A formed plastic cover, 3 mm thick, closes the front of a ladling machine over its moving links. Three of these parts hold it off the machine's 15 mm steel frame, with its inner face 288 mm from the frame's front. The frame has an M10 thread right through at each place, and the cover a 9 mm hole. Someone who leans on the cover may push one of them sideways with 200 N at its end. Staff take the cover off for service, in a warm and dusty foundry, and 180 pieces are needed a year.

A push of 200 N at 288 mm gives 58 N m at the frame. Drawn aluminium bar of 25 mm takes it with 39 MPa and gives way by about 1 mm at its end, which a plastic cover tolerates. It needs no paint, and its drawn surface stays as it is: the bar is only cut to length, faced with a small lead-in and tapped at both ends.

The frame end has an M10 thread 18 mm deep for a steel stud, which goes on into the frame. Steel takes the bending at the joint better than a turned aluminium spigot would, and the broad 25 mm face seats on the plate.

The cover's end has an M8 thread, 16 mm deep. Its smaller size alone would not keep the post in the frame when the cover's screw is undone, since both threads loosen the same way and the less tight one gives first. So the stud goes into post and frame with medium threadlocker, and the round post is drawn up with a strap wrench. The cover's screw goes in dry, as threadlocker can crack the plastic.

CAD program (FreeCAD, mm):

```python
"""Front cover post."""

import math
import FreeCAD as App
import Part
from FreeCAD import Vector

PITCH = {3: 0.5, 4: 0.7, 5: 0.8, 6: 1, 8: 1.25, 10: 1.5, 12: 1.75, 16: 2, 20: 2.5}
COVER_WALL = 3
POST_D = 25
FRONT_RIM = 196
FRONT_DEPTH = 95
UP, DOWN = Vector(0, 0, 1), Vector(0, 0, -1)


def drill(shape, place, direction, d, depth, blind=False):
    """A hole that runs in from its place; a blind one ends in the drill's point."""
    shape = shape.cut(Part.makeCylinder(d / 2, depth, place, direction))
    if blind:
        shape = shape.cut(Part.makeCone(d / 2, 0, 0.3 * d, place + direction * depth, direction))
    return shape


def tap(shape, place, direction, d, depth, pitch=None):
    """Blind thread, drilled two pitches deeper."""
    pitch = pitch or PITCH[d]
    shape = drill(shape, place, direction, math.ceil(10 * (d - pitch) - 1e-6) / 10, depth + 2 * pitch, blind=True)
    return drill(shape, place, direction, d, depth)


length = FRONT_RIM + FRONT_DEPTH - COVER_WALL

post = Part.makeCylinder(POST_D / 2, length)
post = post.makeChamfer(0.5, [e for e in post.Edges if isinstance(e.Curve, Part.Circle)])
post = tap(post, Vector(0, 0, 0), UP, 10, 18)  # for a steel stud
post = tap(post, Vector(0, 0, length), DOWN, 8, 16)

result = post
Part.show(result)
```
